An antenna of up to 200 g must stand ahead of a drone's frame, on the centreline 324 mm forward of the rotors' centre, held by four M3 screws on a circle that varies from 15 to 25 mm. The carrier bolts under the frame's top plate, which ends 248 mm forward, with M3 screws 34 mm either side at 227 and 241 mm; a frame wall at 214 mm limits it behind. A small instrument panel stands on it, with screws of about 3 mm at 259.5 mm, 19 mm either side, and an M3 at 272 mm on the centreline; the panel's leads come up at 253 mm and the antenna's cable needs a way through. Landings reach 3 g, and we build 150 a year.

This is a short cantilever, so I use one flat piece: 7075-T6, 2 mm thick, laser-cut, tumbled and anodised.

At 3 g the antenna weighs 6 N. Bending is greatest at the front frame screws, 83 mm behind the antenna, where about 91 mm of width remains. There 6 N × 83 mm / 61 mm³ gives 8 MPa, so the thickness is for stiffness and knocks.

The antenna's circle is not fixed, so I cut four crossed slots instead of holes. They take M3 screws on circles from about 14 to 34 mm. An 18 x 7 mm slot behind them passes the cable.

The plate is about 100 mm wide under the panel and narrows to the tip, 355 mm forward, because only the antenna is carried there. Its front corners have a 20 mm radius.

CAD program (build123d, mm):

```python
"""Nose plate."""

from build123d import *

CLEAR = {2.5: 2.9, 3: 3.4, 4: 4.5, 5: 5.5, 6: 6.6}  # clearance holes
OUTRIGGER_T = 2  # the plate's thickness
NOSE_OUTLINE, NOSE_TIP_R = [(48, -220), (50, -258), (23, -355)], 20
NOSE_BOLT_SPOTS = [(34, -227), (34, -241)]
NOSE_SEAT_Y, NOSE_SLOT_Y, NOSE_LEAD_Y = -324, -296, -253
PANEL_FOOT = (-268, 4, 15)
PANEL_SCREW_X = 19
PANEL_TOE = (40, 8, 2)


def both_sides(spots):
    return [(side * x, y) for x, y in spots for side in (1, -1)]


def whole(half):
    """A symmetric outline from its right half."""
    return [*half, *[(-x, y) for x, y in reversed(half)]]


PANEL_SCREW_SPOTS = both_sides([(PANEL_SCREW_X, PANEL_FOOT[0] + PANEL_FOOT[2] / 2 + 1)])
TOE_SCREW_SPOT = (0, PANEL_FOOT[0] - PANEL_TOE[1] / 2)


def circles(spots, d):
    with BuildSketch(mode=Mode.PRIVATE) as sketch:
        with Locations(*spots):
            Circle(d / 2)
    return sketch.sketch


def antenna_seat(reach):
    """Crossed slots for the four M3 screws of an antenna foot."""
    with BuildSketch(mode=Mode.PRIVATE) as sketch:
        with PolarLocations((reach + 5) / 2, 4, 45):
            SlotOverall(reach - 5, CLEAR[3])
    return sketch.sketch


with BuildPart() as plate:
    with BuildSketch() as plan:
        Polygon(*whole(NOSE_OUTLINE), align=None)
        fillet(plan.vertices().group_by(Axis.Y)[-1], 3)
        fillet(plan.vertices().filter_by_position(Axis.Y, NOSE_OUTLINE[2][1] - 1, NOSE_OUTLINE[1][1] + 1), NOSE_TIP_R)
        with Locations((0, NOSE_SEAT_Y)):
            add(antenna_seat(19), mode=Mode.SUBTRACT)
        with Locations((0, NOSE_SLOT_Y)):
            SlotOverall(18, 7, rotation=90, mode=Mode.SUBTRACT)
        add(circles(both_sides(NOSE_BOLT_SPOTS) + PANEL_SCREW_SPOTS + [TOE_SCREW_SPOT], CLEAR[3]), mode=Mode.SUBTRACT)
        add(circles([(0, NOSE_LEAD_Y)], 9), mode=Mode.SUBTRACT)
    extrude(amount=OUTRIGGER_T)

result = plate.part
```
